This piece holds a forearm prosthesis on the limb, without straps. Measure d from the wrist toward the elbow, Y to the back of the hand, Z to the thumb.

- Limb: ends at d = 120, 210 mm round at 147, 75 mm wide (Y) at 205. Clinics adjust to each wearer. No metal fastener or cut edge on skin.
- Rigid shell, inside: Y ±37, Z −39 to 27 at d = 110; Y −44 to 42, Z −43 to 29 at 205. Its edge runs from d = 233 to 176 at the elbow's crook; you may fold over it.
- Five M4 × 5 screws through the shell, at d / degrees from the back toward the thumb, about Z −5: 193/27, 183/178, 219/−21, 203/228, 219/−80.
- Two sensors, 27 × 18 × 6, skin faces at d = 147, Y ±33, Z −6, leaning 4° with the limb.
- A 3 mm sponge cord seals to the shell at 165.

Pull: 235 N along the arm. Sweat, −10 to 45 °C. 150 a year.

The pull has to go into the elbow, so the inside is 75 mm wide over the condyles and closes behind them, but only to about 71 mm: at the sides the rim starts to flare at d = 213, before the 68 mm drawn at 223 is reached. That leaves 4 mm to hang by, not 7; to get the 68 mm, the clinic must set the palm side, which has no screw there, 3 mm closer on the cast. Whether that holds 235 N in comfort needs a wearer's trial.

Skin-grade TPU is springy enough to let the elbow in, and can be warmed and set on a cast, so one injection mould serves a size. The wall is 2.5 mm. The rim flares over the shell's edge and ends in a round bead, about 4 mm thick and up to 6 mm at the crook, so no cut edge meets skin.

Each sensor sits in a window with a 22 × 31 mm frame. A hook at each end laps it by 1.2 mm and backs it against the limb. Pads fill the gap to the shell at the five screws; their 5 mm holes for threaded inserts are blind, which keeps metal off the skin. The cord's groove is 4 mm wide and leaves 2.1 mm under the shell, squeezing the cord by 30%.

The part in CadQuery (millimetres):

```python
"""Inner socket. X points from the wrist toward the fingers, so d is -X; Y and Z are as in the brief. The tables of rows give d, then Z from and to, then Y from and to."""

import math
import cadquery as cq

SHELL_FRONT, SOCKET_WALL = 16.5, 2.5
SHELL_ROWS = [(SHELL_FRONT, -23.3, 23.3, -23.3, 23.3, 2, 0), (28, -25, 23.4, -24, 24, 2, 0), (48, -31, 25, -27.5, 26, 2.1, 0), (66, -38.5, 28, -32, 31, 2.2, 0), (85, -41, 30, -35.5, 35, 2.2, 0),
              (110, -41.5, 30.5, -39.5, 39, (2.3, 2.1), 0), (133, -41.5, 30.3, -42.5, 42.5, (2.4, 2.1), 0), (160, -41.7, 30, -44.5, 44, (2.4, 2.1), 0), (185, -42.5, 30, -45.5, 44.2, (2.4, 2.1), 0),
              (205, -45, 30.5, -46, 44.5, (2.4, 2.1), 0), (225, -50.5, 31.5, -46.5, 45, (2.4, 2.2), 0), (246, -53.5, 32, -47, 45.5, (2.4, 2.2), 0)]
ROOM_ROWS = [(12, -20.3, 20.5, -20.3, 20.3, 2, 0), (28, -22.7, 21.1, -21.7, 21.7, 2, 0), (48, -28.6, 22.8, -25.2, 23.8, 2.1, 0), (66, -36.2, 25.7, -29.7, 28.7, 2.2, 0), (85, -38.6, 27.1, -33.3, 32.8, 2.2, 0),
             (110, -39.1, 27.5, -37.3, 36.8, (2.3, 2.1), 0), (133, -39.4, 27.75, -40.3, 40.3, (2.4, 2.1), 0), (160, -39.75, 28.05, -42.3, 41.7, (2.4, 2.1), 0), (185, -40.4, 28.35, -43.3, 42.05, (2.4, 2.1), 0),
             (205, -42.8, 28.8, -43.85, 42.45, (2.43, 2.1), 0), (225, -48.2, 29.5, -44.35, 43, (2.45, 2.2), 0), (250, -51.9, 30.2, -45, 43.5, (2.45, 2.2), 0)]
SOCKET_ROWS = [(117, -37.5, 25.5, -35.5, 35.5, (2.4, 2.2), 0), (147, -38, 26.2, -37.8, 37.8, (2.5, 2.2), 0), (166, -37.5, 25.7, -39.3, 39, (2.4, 2.1), 0), (185, -39, 26, -40.5, 39, (2.2, 2), 0),
               (205, -41, 26.5, -41, 39, (2.1, 2), 0), (223, -44, 26.5, -37.5, 35.5, (2.3, 2.2), 0), (235, -41.5, 26.5, -38, 36, (2.3, 2.2), 0), (246, -42.5, 26.5, -40, 38, (2.3, 2.2), 0)]
SOCKET_DOME = 16
SOCKET_SEAL_X = -165
SOCKET_GROOVE = (2.1, 4)
TRIM_LINE = [(-90, 231, -1), (-65, 232.5, -1), (-40, 233, -1), (-18, 228, -1), (4, 220, -1), (26, 212.5, -1), (45, 206.5, -1), (60, 202.5, 0), (71, 198, 2.7), (78.5, 192, 4.8), (85, 185.5, 4.2), (93, 180.5, 2.3), (104, 177.5, 1.3),
             (117, 176.5, 1.3), (130, 178, 1.7), (141, 183, 2.2), (149, 191, 2), (156, 201, 1.3), (165, 212, 0), (179, 221, -1), (200, 228, -1), (223, 232, -1), (246, 232, -1)]
LIP_R, LIP_SWELL, LIP_GAP = 2.1, 0.2, 0.3  # the socket flares over the shell's edge, and ends in a round bead that swells where it stands high. TRIM_LINE is that edge: degrees from the back, d, and how far the bead stands over the shell's skin
RIM_SCREWS = [(193, 27), (183, 178), (219, -21), (203, 228), (219, -80)]  # along the arm, and degrees from the back
RIM_CENTRE, RIM_SINK = -5, 0.8
INSERT_D = 5
INSERT_FLOOR = 5.5
ELECTRODE, ELECTRODE_X, ELECTRODE_Y, ELECTRODE_Z, ELECTRODE_LEAN = (27, 18, 6), -147, 33, -6, 4  # low ones, which lean with the limb and press into it
ELECTRODE_HOOK = 1.2  # laps over each end, and backs it against the limb


def section(d, z0, z1, y0, y1, n, mid):
    """The outline across X at d: z0 to z1 wide at mid, y0 to y1 high. n, above and below mid: 2 an ellipse, 3 full, 6 nearly square."""
    z, half, edges = (z0 + z1) / 2, (z1 - z0) / 2, []
    for high, power in zip((y1 - mid, y0 - mid), n):
        turns = [k * math.pi / 400 for k in range(401)]
        rise = [abs(math.sin(t)) ** (2 / power) if 0 < k < 400 else 0 for k, t in enumerate(turns)]
        fine = [cq.Vector(-d, mid + high * r, z + half * math.copysign(abs(math.cos(t)) ** (2 / power), math.cos(t))) for t, r in zip(turns, rise)]
        run = [0]
        for a, b in zip(fine, fine[1:]):
            run.append(run[-1] + (b - a).Length)
        points = [fine[0]]
        for k in range(1, 12):
            s = run[-1] * k / 12
            i = sum(r <= s for r in run) - 1
            points.append(fine[i] + (fine[i + 1] - fine[i]) * ((s - run[i]) / (run[i + 1] - run[i])))
        points.append(fine[-1])
        ways = [cq.Vector(0, way * high, 0).normalized() * (run[-1] / 12) for way in (1, -1)]
        edges.append(cq.Edge.makeSpline(points, tangents=ways, parameters=list(range(13)), scale=False))
    return cq.Wire.assembleEdges(edges)


def rounded(s, depth):
    """Rows that close the end s with a dome over depth."""
    d, z0, z1, y0, y1, n, mid = s
    z, out = (z0 + z1) / 2, []
    for f in (0.12, 0.2, 0.3, 0.4, 0.5, 0.6, 0.7, 0.8, 0.87, 0.93, 0.97, 0.99, 1):
        out.append((d + depth * (1 - math.sqrt(1 - f * f)), z + (z0 - z) * f, z + (z1 - z) * f, mid + (y0 - mid) * f, mid + (y1 - mid) * f, n, mid))
    return out


def even(rows, least):
    """Rows at even steps, on curves that pass through the given ones and never overshoot them: a loft through uneven sections bulges."""
    flat = [(*r[:5], *(r[5] if isinstance(r[5], tuple) else (r[5], r[5])), r[6]) for r in rows]
    steps = [math.hypot(b[0] - a[0], max(abs(v - u) for u, v in zip(a[1:5], b[1:5]))) for a, b in zip(flat, flat[1:])]
    rates = [[(v - u) / h for u, v in zip(a, b)] for a, b, h in zip(flat, flat[1:], steps)]
    slopes = [rates[0], *([2 * p * q / (p + q) if p * q > 0 else 0 for p, q in zip(a, b)] for a, b in zip(rates, rates[1:])), rates[-1]]
    out, count = [], min(max(round(sum(steps) / 15), least), 40)
    for i in range(count):
        s, k = i * sum(steps) / (count - 1), 0
        while k < len(steps) - 1 and s > steps[k]:
            s, k = s - steps[k], k + 1
        t, h = s / steps[k], steps[k]
        r = [(1 + 2 * t) * (1 - t) ** 2 * a + t * (1 - t) ** 2 * h * p + t * t * (3 - 2 * t) * b + t * t * (t - 1) * h * q for a, b, p, q in zip(flat[k], flat[k + 1], slopes[k], slopes[k + 1])]
        out.append((*r[:5], (r[5], r[6]), r[7]))
    return out


def laid(rows, wall=0.0, dome=0, past=0, rings=30):
    """Even rows, set in by wall; dome closes the first end over that depth, and the last end runs past by so much."""
    rows = list(rows)
    if wall:
        slope = lambda k, i: (rows[min(k + 1, len(rows) - 1)][i] - rows[max(k - 1, 0)][i]) / (rows[min(k + 1, len(rows) - 1)][0] - rows[max(k - 1, 0)][0])
        rows = [(r[0], *(r[i] + wall * math.hypot(1, slope(k, i)) * (1 if i % 2 else -1) for i in range(1, 5)), *r[5:]) for k, r in enumerate(rows)]
    if dome:
        rows = rounded((rows[0][0] + wall, *rows[0][1:]), dome - wall) + rows[1:]
    rows[-1] = (rows[-1][0] + past, *rows[-1][1:])
    return even(rows, rings)


def body(rows, wall=0.0, dome=0, past=0, rings=30):
    """A smooth solid along X through the rows. With wall: the room inside."""
    return cq.Solid.makeLoft([section(*r) for r in laid(rows, wall, dome, past, rings)])


def loop(points):
    return cq.Wire.assembleEdges([cq.Edge.makeSpline(list(points), periodic=True, parameters=list(range(len(points) + 1)))])


def finer(points, steps):
    """So many points to each span of the closed spline through these."""
    spans = len(points)
    spline = cq.Edge.makeSpline([cq.Vector(p) for p in points], periodic=True, parameters=list(range(spans + 1)))
    return [spline.positionAt(k / steps, mode="parameter") for k in range(spans * steps)]


def bearings_of(rings):
    """For each point of a skin's rings: the point, the way out of the skin, and the way on toward the next ring."""
    def at(i, k):
        around = rings[i][(k + 1) % len(rings[i])] - rings[i][k - 1]
        out = (rings[min(i + 1, len(rings) - 1)][k] - rings[max(i - 1, 0)][k]).cross(around).normalized()
        return rings[i][k], out, around.cross(out).normalized()

    return [[at(i, k) for k in range(len(ring))] for i, ring in enumerate(rings)]


def skinned(*runs):
    """A solid lofted through runs of rings. Each run starts on the ring that ends the one before; the first and the last ring are flat."""
    skins = []
    for run in runs:
        lofted = cq.Solid.makeLoft([loop(ring) for ring in run])
        skins += [face for face in lofted.Faces() if len(face.Edges()) > 2]  # the sides, without the ends
    ends = [cq.Face.makeFromWires(loop(ring)) for ring in (runs[0][0], runs[-1][-1])]
    return cq.Solid.makeSolid(cq.Shell.makeShell([ends[0], *skins, ends[1]])).fix()


def forearm_room(sunk=0.0):
    return body(ROOM_ROWS, sunk)


def polar(r, degrees):
    return cq.Vector(r * math.cos(math.radians(degrees)), r * math.sin(math.radians(degrees)), 0)


def heading(v):
    return math.degrees(math.atan2(v.y, v.x))


forearm_skin = body(SHELL_ROWS)


def on_forearm(along, angle, centre=0, sunk=0.0):
    """A place on the shell's skin, with Z outward."""
    way = polar(1, angle)
    start, outward = cq.Vector(-along, 0, centre), cq.Vector(0, way.x, way.y)
    within = cq.Edge.makeLine(start, start + outward * 100).intersect(forearm_skin)
    point = max((v.Center() for v in within.Vertices()), key=lambda p: p.dot(outward))
    vertex = cq.Vertex.makeVertex(*point.toTuple())
    normal = min(forearm_skin.Faces(), key=lambda face: face.distance(vertex)).normalAt(point).normalized()
    normal = normal if normal.dot(outward) > 0 else normal * -1
    return cq.Plane(origin=point - normal * sunk, xDir=normal.cross(cq.Vector(1, 0, 0)), normal=normal)


def on_rows(rows, along, angle):
    """The point of a lofted body at so many degrees from the back, about the middle of its section."""
    k = min(max(sum(row[0] <= along for row in rows), 1), len(rows) - 1)
    near, far = ((*row[:5], *row[5]) for row in rows[k - 1:k + 1])
    _, low, high, palm, back, *fullness = (a + (b - a) * (along - near[0]) / (far[0] - near[0]) for a, b in zip(near, far))
    way = polar(1, angle)
    half, power = (back, fullness[0]) if way.x > 0 else (palm, fullness[1])
    reach = (abs(way.x / half) ** power + abs(2 * way.y / (high - low)) ** power) ** (-1 / power)
    return cq.Vector(-along, reach * way.x, (low + high) / 2 + reach * way.y)


def trim_stations():
    """Round the shell's edge: its point, the way outward, the way into the opening, and the lip's height."""
    rows = laid(SHELL_ROWS)
    ways = [way.normalized() for way in finer([polar(1, angle) for angle, _, _ in TRIM_LINE], 2)]
    sizes = finer([(along, high, polar(1, angle).x) for angle, along, high in TRIM_LINE], 2)
    edge = [on_rows(rows, size.x, heading(way)) for way, size in zip(ways, sizes)]
    outward = [cq.Vector(0, way.x, way.y) for way in ways]
    return [(point, out, out.cross(edge[k - 1] - edge[(k + 1) % len(edge)]).normalized(), size.y) for k, (point, out, size) in enumerate(zip(edge, outward, sizes))]


ELECTRODES = [cq.Plane(origin=(ELECTRODE_X, side * ELECTRODE_Y, ELECTRODE_Z), xDir=polar(1, -side * ELECTRODE_LEAN), normal=polar(1, side * (90 - ELECTRODE_LEAN))) for side in (1, -1)]


def seal(sunk, width):
    """A plate at the seal, with the outline of the shell's inside made so much smaller all round."""
    plane = cq.Face.makePlane(200, 200, cq.Vector(SOCKET_SEAL_X, 0, 0), cq.Vector(1, 0, 0))
    outline = plane.intersect(forearm_room(sunk)).Faces()[0]
    return cq.Solid.extrudeLinear(outline.translate(cq.Vector(-width / 2, 0, 0)), cq.Vector(width, 0, 0))


def socket_rings():
    """The outside and the inside, each as three runs of rings: wall, flare and half of the lip's bead."""
    rows, shell_rows, seams = laid(SOCKET_ROWS, SOCKET_WALL / 2, SOCKET_DOME), laid(SHELL_ROWS), []
    dome, steps = [row[0] for row in rows if row[0] < SOCKET_ROWS[1][0]], 6

    def under(point):
        middle = (on_rows(shell_rows, -point.x, 90) + on_rows(shell_rows, -point.x, -90)) * 0.5
        return -point.x, heading(cq.Vector(point.y - middle.y, point.z - middle.z, 0))

    stations = trim_stations()
    lips = [LIP_R + LIP_SWELL * high for *_, high in stations]
    for (edge, out, onward, high), lip in zip(stations, lips):
        depth = (edge - on_rows(rows, *under(edge))).dot(out)
        along, angle = under(edge - onward * (0.8 * depth))
        root, knee = on_rows(rows, along, angle), on_rows(rows, *under(edge + onward * (0.2 * depth + 0.45 * (high + 1))))
        bead = edge + onward * (lip + LIP_GAP) + out * (high - lip)
        wall = [on_rows(rows, x, angle) for x in (*dome[:-1], *(dome[-1] + (along - dome[-1]) * k / steps for k in range(steps)))]
        seams.append([*wall, *(root * (1 - t) ** 2 + knee * (2 * t * (1 - t)) + bead * t**2 for t in (k / steps for k in range(steps + 1)))])
    middle, flare = bearings_of(list(zip(*seams))), len(wall)
    half = lambda k, lip: SOCKET_WALL / 2 + (lip - SOCKET_WALL / 2) * math.sin(math.pi / 2 * max(k - flare, 0) / steps) ** 3

    def runs(side):
        skin = [[point + (out if k else cq.Vector(1, 0, 0)) * (side * half(k, lip)) for (point, out, _), lip in zip(ring, lips)] for k, ring in enumerate(middle)]
        bead = [[point + (out * (side * way.x) + onward * way.y) * lip for (point, out, onward), lip in zip(middle[-1], lips)] for way in (polar(1, 30 * k) for k in range(4))]
        return skin[:flare + 1], skin[flare::2], bead

    return runs(1), runs(-1)


def socket_fittings(seats):
    """What stands on the socket's outside: the seal's groove, the electrodes' frames with their hooks, and a pad for each rim screw."""
    (depth, width), (length, breadth, thickness) = SOCKET_GROOVE, ELECTRODE
    room = forearm_room(0.25)
    fittings = cq.Workplane(obj=seal(0.35, width + 3))
    for seat in seats:
        fittings = fittings.union(cq.Workplane(seat).circle(INSERT_D).extrude(-12).intersect(cq.Workplane(obj=room)))
    frame = cq.Sketch().rect(length + 4, breadth + 4).vertices().fillet(5)
    for place in ELECTRODES:
        fittings = fittings.union(cq.Workplane(place).placeSketch(frame).extrude(thickness - 1.6))
        fittings = fittings.union(cq.Workplane(place).box(length + 3.6, 5, thickness + 1.1, centered=(True, True, False)))
    groove = cq.Workplane(obj=seal(0, width)).cut(cq.Workplane(obj=seal(depth, width)))
    hollow = body(SOCKET_ROWS, SOCKET_WALL / 2, SOCKET_DOME, past=1, rings=20)
    return fittings.cut(groove).cut(cq.Workplane(obj=hollow))


def electrode_pocket(place):
    """Through the wall, and open between the hooks."""
    length, width, thickness = ELECTRODE
    outline = cq.Sketch().rect(length + 0.2, width + 0.2).vertices().fillet(3.1)
    pocket = cq.Workplane(place).workplane(offset=-thickness).placeSketch(outline).extrude(2 * thickness)
    return pocket.union(cq.Workplane(place).box(length - 2 * ELECTRODE_HOOK, 8, thickness + 2, centered=(True, True, False)))


outside, inside = socket_rings()
rim_seats = [on_forearm(*screw, RIM_CENTRE, RIM_SINK) for screw in RIM_SCREWS]
socket = cq.Workplane(obj=skinned(*outside, *(run[::-1] for run in inside[::-1])))
socket = socket.union(socket_fittings(rim_seats))
for place in ELECTRODES:
    socket = socket.cut(electrode_pocket(place))
for seat in rim_seats:  # blind, so that no metal lies on the skin
    socket = socket.cut(cq.Workplane(seat).circle(INSERT_D / 2).extrude(-INSERT_FLOOR))

result = socket
```
